This pinion takes a servo motor's torque to the wheel that rolls a welding robot's wrist. From the motor's flange face, the shaft is 19 mm thick and 40 mm long, with a 6 mm key that reaches 12 mm from the axis and an M6 end screw on a washer of 25 × 3 mm; the wheel, 80 teeth of module 2, lies from 84 to 100 mm at a centre distance of 104 mm. A fixed 12 mm pin in the housing ends at 93 mm and carries a ball bearing of 12 × 28 × 8 mm for the pinion's far end, and motor and pinion go in together through a 56 mm hole. It runs in grease at up to 4000 rpm with 5 N·m, 14 N·m at peak; 800 a year.

The centre distance settles the teeth: 2 × 104 / 2 − 80 = 24, with a tip diameter of 52 mm that still passes the 56 mm hole.

The wheel begins 44 mm beyond the shaft's end, so the pinion is a long sleeve. At peak the teeth see 14 / 0.024 = 583 N. Hung on the motor's shaft alone, the sleeve would tilt and load the teeth at one edge. I let the bearing into its end instead, from 93 to 101 mm, under the outer half of the mesh.

The sleeve is 34 mm outside. Its 26 mm hollow lets the end washer and screw reach the shaft, and keeps the inertia low. The hub is bored 18.98 mm, warmed and slid on over the key; the shrink fit stops the key from working loose when the motor reverses.

It is 16MnCr5, turned, hobbed and keyed. The teeth are case hardened and the bores ground. They are 18 mm wide, 1 mm over the wheel at each side.

CAD program (FreeCAD, mm):

```python
"""J4 pinion."""

import math

import FreeCAD as App
import Part
from FreeCAD import Vector

UP = Vector(0, 0, 1)
SHRINK = 0.02
SLIP = 0.02  # play of the bearing's outer ring in its seat (H7), which slides home and is fixed with retaining compound, so that no fitting force passes the balls


def sin(degrees):
    return math.sin(math.radians(degrees))


def cos(degrees):
    return math.cos(math.radians(degrees))


def polar(radius, angle, z=0):
    return Vector(radius * cos(angle), radius * sin(angle), z)


def spin(corners):
    """Revolves (radius, z) corners about the z axis."""
    points = [Vector(r, 0, z) for r, z in corners]
    return Part.Face(Part.makePolygon(points + points[:1])).revolve(Vector(0, 0, 0), UP, 360)


# Involute teeth of 20 degrees; the first points along +x.
module, count, backlash = 2, 24, 0.04
tip = module * (count + 2)
root = module * (count - 2.5)


def half_angle(r):
    pitch = module * count / 2
    involute = lambda angle: math.tan(angle) - angle
    pressure = math.acos(min(1, pitch * cos(20) / r))
    thickness = math.pi * module / 2 - backlash
    return math.degrees(thickness / 2 / pitch + involute(math.radians(20)) - involute(pressure))


def toothed(z0, z1):
    low = module * count * cos(20) / 2
    radii = (low, (3 * low + tip / 2 * 2) / 5, tip / 2)
    edges, step = [], 360 / count
    for k in range(count):
        rise, fall, following = ([polar(r, a + s * half_angle(r), z0) for r in radii]
                                 for a, s in ((k * step, -1), (k * step, 1), ((k + 1) * step, -1)))
        feet = [polar(root / 2, a, z0) for a in (k * step + half_angle(low), (k + 1) * step - half_angle(low))]
        edges += [Part.Arc(*rise).toShape(),
                  Part.Arc(rise[2], polar(radii[2], k * step, z0), fall[2]).toShape(),
                  Part.Arc(*fall[::-1]).toShape()]
        floor = [fall[0], *feet, following[0]]
        edges += [Part.LineSegment(a, b).toShape() for a, b in zip(floor, floor[1:])]
    return Part.Face(Part.Wire(edges)).extrude(UP * (z1 - z0))


shaft, shaft_length = 19, 40
key = (6, 12.3)  # width, and how far the keyway reaches from the axis
hub = shaft - SHRINK  # the bore of a pinion that is shrunk on
bearing = (12, 28, 8)  # 6001
MOTOR_FACE = 152
GEAR_FACE = 16
J4_TEETH = 236  # where the wheel starts

# A sleeve on a wrist motor's shaft, measured from the motor's flange. The end washer lies at the bottom of its hollow.
bottom = 6
start, end, floor = J4_TEETH - MOTOR_FACE - 1, J4_TEETH - MOTOR_FACE + GEAR_FACE + 1, shaft_length
seat = (bearing[1] + SLIP) / 2

sleeve = spin([(0, bottom), (0, start), (17, start), (17, bottom + 1), (16, bottom)])
hollow = spin([
    (0, bottom), (0, end),
    (seat + 0.5, end), (seat, end - 0.5), (seat, end - bearing[2]),
    (13, end - bearing[2]), (13, floor),
    (hub / 2, floor), (hub / 2, bottom + 0.5), (hub / 2 + 0.5, bottom),
])

width, reach = key
keyway = Part.makeBox(reach, width, floor - bottom, Vector(0, -width / 2, bottom))

gear = sleeve.fuse(toothed(start, end)).removeSplitter()
gear = gear.cut(hollow).cut(keyway)

result = gear.removeSplitter()
Part.show(result)
```
